At 2,400 a year, we need the hub of a small free-running wheel that presses a rubber track to the ground. A solid tyre, 130 mm across and 28 mm wide, is moulded round it and wants at least 6 mm of rubber. From the tyre's mid-plane, two 6204 bearings (47 mm outside, 14 mm wide) lie from 7 mm outboard to 21 mm inboard; the screw and 28 mm washer that hold them on the axle go in from outboard. The track's guide horns pass 17 mm inboard of the mid-plane and reach in to 41 mm from the axis, and the chassis beam stands 39 mm inboard. A kerb can load one wheel with 2,000 N, in mud and water.

This number repays a die, and die-cast A380 gives ribs and thin walls that would otherwise be milled from solid. Only the bearing bore is turned afterwards.

The rim is 112 mm across and 30 mm wide, which leaves 9 mm of rubber and stays 2 mm off the horns. A rib 8 mm wide and 2.5 mm high runs round its middle and keys the tyre against sideways forces; 6.5 mm of rubber remains over it.

The web is 3.5 mm thick and lies near the outer face, with six ribs on each side to stiffen it. Rim and boss have 2 to 3° of draft and rounded corners so that the casting leaves the die.

The bore has a 32 mm lip outboard, which stops the bearings and lets the washer through. A circlip groove inboard holds them. The boss reaches 26 mm inboard, 13 mm short of the beam.

The model, in CadQuery:

```python
"""Road hub."""

import math
import cadquery as cq

LEAD = 0.5  # lead-in chamfer of bores, spigots and shaft ends
RING_PRESS = 0.01
BEARINGS = {"6201": (12, 32, 10), "6202": (15, 35, 11), "6204": (20, 47, 14), "6205": (25, 52, 15), "6305": (25, 62, 17)}
ROAD_W = 30
HUB_R, HUB_WALL, HUB_DISH, HUB_BOSS_R, HUB_ENDS, SPOKES = 56, 3.5, 3, 28.5, (-26, 14), 6
TYRE_RIB, HUB_BLEND = (8, 2.5), 1.2  # rib: wide, high; it keys the tyre to the rim
ROAD_SEAT, ROAD_LIP_D = (-21, 7), 32  # two 6204 side by side
ROAD_GROOVE = (49.5, 1.85)  # DIN 472 for a 47 bore
DRAFT = 1.5


def lean(depth, angle=DRAFT):
    """What a draft angle takes off over a depth."""
    return abs(depth) * math.tan(math.radians(angle))


def half_section(points, blends=(), radius=0):
    """A closed outline of (radius, z), revolved about Z; the corners listed in blends are rounded."""
    outline = cq.Wire.makePolygon([cq.Vector(r, 0, z) for r, z in points], close=True)
    section = cq.Face.makeFromWires(outline)
    if blends:
        corners = [v for v in section.Vertices() if any(math.dist((v.X, v.Z), points[k]) < 1e-6 for k in blends)]
        section = section.fillet2D(radius, corners)
    return cq.Workplane("XZ").add(section.outerWire()).toPending().revolve(360, (0, 0, 0), (0, 1, 0))


def bearing_bore(d, lip_d, groove, lip, seat, mouth):
    """A wheel's bore, from its lip past the seat and the circlip's groove to its mouth, as (radius, z)."""
    way, r = math.copysign(1, mouth - lip), (d - RING_PRESS) / 2
    floor, top = seat if way > 0 else seat[::-1]
    beyond = top + way * groove[1]
    return [(lip_d / 2, lip), (lip_d / 2, floor), (r, floor), (r, top), (groove[0] / 2, top), (groove[0] / 2, beyond), (r, beyond), (r, mouth - way * 2 * LEAD), (r + 2 * LEAD, mouth)]


ROAD_BORE = bearing_bore(BEARINGS["6204"][1], ROAD_LIP_D, ROAD_GROOVE, HUB_ENDS[1], ROAD_SEAT, HUB_ENDS[0])


def spoke(start, end, wide, low, high, angle):
    """A spoke along X, widest at the parting, z = 0."""
    top, foot = wide / 2 - lean(high, angle), wide / 2 - lean(low, angle)
    section = (
        cq.Sketch()
        .polygon([(wide / 2, 0), (top, high), (-top, high), (-wide / 2, 0), (-foot, low), (foot, low), (wide / 2, 0)])
        .vertices(">Y or <Y")
        .fillet(min(2.5, 0.8 * min(top, foot, high, -low)))
    )
    return cq.Workplane("YZ", origin=(start, 0, 0)).placeSketch(section).extrude(end - start)


def spider(arm, z):
    """All the spokes of a hub, at height z."""
    shape = arm.translate((0, 0, z)).val()
    return cq.Workplane("XY").polarArray(0, 0, 360, SPOKES).eachpoint(lambda loc: shape.moved(loc), True)


def rim_outline(half):
    """The outside of a road hub's rim, with its rib, from z = -half to half."""
    wide, high = TYRE_RIB
    side = [(HUB_R + high - lean(wide / 2, 3), wide / 2 - 0.5), (HUB_R - lean(wide / 2, 2), wide / 2), (HUB_R - lean(half, 2), half)]
    return [*((r, -z) for r, z in side[::-1]), (HUB_R + high, 0), *side]


def road_hub_blank():
    """The die casting before its bore is cored: ribbed rim, web near the face, and ribs on both sides of the web."""
    half, (back, front) = ROAD_W / 2, HUB_ENDS
    inside, boss = HUB_R - HUB_WALL - 3, HUB_BOSS_R + 1
    face, eye = front - HUB_DISH, ROAD_LIP_D / 2 + 5
    web = face - HUB_WALL
    points = [(0, back), (boss - lean(web - back, 2), back), (boss, web), (inside, web), (inside + lean(web + half, 3), -half), *rim_outline(half),
              (inside, half), (inside - 1, face), (eye + 1, face), (eye, front), (0, front)]
    parting, rib_w, rib_low = face - 1.6, 4, -face - 5

    def at_rib_root(edge):
        """Whether an edge lies where a back rib meets the boss, the web or the rim."""
        c = edge.Center()
        r = math.hypot(c.x, c.y)
        aside = r * math.sin(math.remainder(math.atan2(c.y, c.x), 2 * math.pi / SPOKES))
        along_rib = edge.geomType() == "LINE" and c.z < web - 1
        return (
            HUB_BOSS_R - 2 < r < inside + 3
            and abs(aside) < rib_w / 2
            and parting + rib_low - 0.1 < c.z < web + 0.1
            and not along_rib
        )

    return (
        half_section(points, (2, 3, 4, 6, 7, 9, 10, 12, 13, 14, 15), HUB_BLEND)
        .union(spider(spoke(eye - 2, inside + 2, 9, -1.5, HUB_DISH + 1.1, 12), parting))
        .union(spider(spoke(HUB_BOSS_R - 2, inside + 3, rib_w, rib_low, 1.5, 2), parting))
        .edges()
        .filter(at_rib_root)
        .fillet(0.8)
    )


hub = road_hub_blank().cut(half_section([(0, HUB_ENDS[1]), *ROAD_BORE, (0, HUB_ENDS[0])]))

result = hub
```
